Two water tanks stand on this shelf inside a robot's steel tower. Datum: x from the middle, y from the drive axle toward the tail, z from the ground, in mm.

- Top face at z 462.5. Side walls at x ±205, a cross wall below at y 26, and another standing on it at y 161.
- Tanks: 550 N over x ±198, y −186 to 159. The tank outlet passes at x −41, y 48.
- Behind them a 1.9 kg vacuum motor stands on three M6 buffers, on a 100 mm circle about x 66, y 232. A contactor and a fuse block take four M4 screws.
- A 38 mm hose slides through at x −14, y 195. Cables pass beside it.
- A door's M5 thumb screws meet a face at y 304, x ±60, z 480.
- Damp; 1,000 a year.

The walls carry the shelf at both sides, at y 26 and at y 161. Under the tanks only the front edge is free, so that is where the sheet needs depth. I bend a 16 mm lip upward there.

About 158 N of the tanks' load falls on that edge. Over the 410 mm span the moment is 158 × 410 / 8 = 8,100 N mm. The lip alone, in 2.5 mm sheet, has 107 mm³, which gives 76 MPa. So 2.5 mm mild steel is enough.

Two openings of 150 × 155 mm under the front of the tanks take out 0.9 kg. The tanks still rest on the strips round them. Behind, the sheet narrows toward the door, and its end is bent up 32 mm as the door's screw face.

The hose hole is 54 mm wide for a grommet, and the cable way is 54 × 40 mm. The shelf is laser cut, bent, fitted with clinch nuts, then welded and coated with the tower.

The part in CadQuery (millimetres):

```python
"""Shelf."""

import math
import cadquery as cq

SHEET = 2.5
TOWER_X = 207.5
BULKHEAD_Y = 159
SHELF_Z = 460
SHELF_TAIL = 304
DOOR_SCREWS = [(x, 480) for x in (-60, 60)]
CLINCH = {4: (5.4, 7.9, 2), 5: (6.4, 8.7, 2)}  # self-clinching nuts: hole, outside, height
M4_NUT, M5_NUT = (CLINCH[d][0] for d in (4, 5))
HOSE_GROMMET = 54
WATER_WAY = (-36, 48)
HOSE_WAY = (-14, 195)
SHELF_LEADS = (-54, 230, 0, 270, 12)
TANK_Y = (-186, BULKHEAD_Y)
OUTLET = (WATER_WAY[0] - 5, WATER_WAY[1])
VACUUM_AT = (66, 232)
VACUUM_PCD = 100
UNITS = {"Contactor": ((-152, 190), (44, 44, 58), (56, 0)), "Fuse block": ((-108, 242), (60, 24, 26), (72, 0))}


def both(points):
    """A symmetric outline from its half at +x."""
    return [*points, *((-x, y) for x, y in reversed(points))]


def window(u0, v0, u1, v1, radius):
    """A cutter for a rounded opening in the shelf."""
    return (
        cq.Workplane("XY", origin=((u0 + u1) / 2, (v0 + v1) / 2, SHELF_Z))
        .rect(u1 - u0, v1 - v0)
        .extrude(SHEET)
        .edges("|Z")
        .fillet(radius)
    )


def flange(y, inward, height, width):
    """A bent-up edge with its outer face at y; inward is the sign of the way to the shelf. The bend has the inside radius SHEET."""
    return (
        cq.Workplane("YZ")
        .moveTo(y, SHELF_Z + height)
        .lineTo(y, SHELF_Z + 2 * SHEET)
        .tangentArcPoint((inward * 2 * SHEET, -2 * SHEET))
        .lineTo(y + inward * 8, SHELF_Z)
        .lineTo(y + inward * 8, SHELF_Z + SHEET)
        .lineTo(y + inward * 2 * SHEET, SHELF_Z + SHEET)
        .tangentArcPoint((-inward * SHEET, SHEET))
        .lineTo(y + inward * SHEET, SHELF_Z + height)
        .close()
        .extrude(width / 2, both=True)
    )


def round_about(at, across, count=4, start=45):
    return [(at[0] + across / 2 * math.cos(math.radians(start + 360 * k / count)), at[1] + across / 2 * math.sin(math.radians(start + 360 * k / count))) for k in range(count)]


def unit_screws():
    return [(x + s * dx / 2, y + s * dy / 2) for (x, y), _, (dx, dy) in UNITS.values() for s in (1, -1)]


VACUUM_FEET = round_about(VACUUM_AT, VACUUM_PCD, 3, 180)

half, nose = TOWER_X - SHEET, TANK_Y[0] - 14

shelf = (
    cq.Workplane("XY", origin=(0, 0, SHELF_Z))
    .polyline(both([(half, nose + 8), (half, 180), (168, 242), (92, SHELF_TAIL - 8)]))
    .close()
    .extrude(SHEET)
)
for y, radius in ((180, 10), (242, 30)):
    corners = cq.selectors.BoxSelector((-half - 1, y - 1, SHELF_Z - 1), (half + 1, y + 1, SHELF_Z + SHEET + 1))
    shelf = shelf.edges("|Z").edges(corners).fillet(radius)

for opening in ((-170, -160, -20, -5, 25), (20, -160, 170, -5, 25), SHELF_LEADS):
    shelf = shelf.cut(window(*opening))

for d, places in ((HOSE_GROMMET, [HOSE_WAY]), (36, [OUTLET]), (M4_NUT, unit_screws()), (6.6, VACUUM_FEET)):
    holes = cq.Workplane("XY", origin=(0, 0, SHELF_Z)).pushPoints(places).circle(d / 2).extrude(SHEET)
    shelf = shelf.cut(holes)

shelf = shelf.union(flange(nose, 1, 16, 380)).union(flange(SHELF_TAIL, -1, 32, 156))

door_holes = cq.Workplane("XZ", origin=(0, SHELF_TAIL, 0)).pushPoints(DOOR_SCREWS).circle(M5_NUT / 2).extrude(SHEET)
shelf = shelf.cut(door_holes)

result = shelf
```
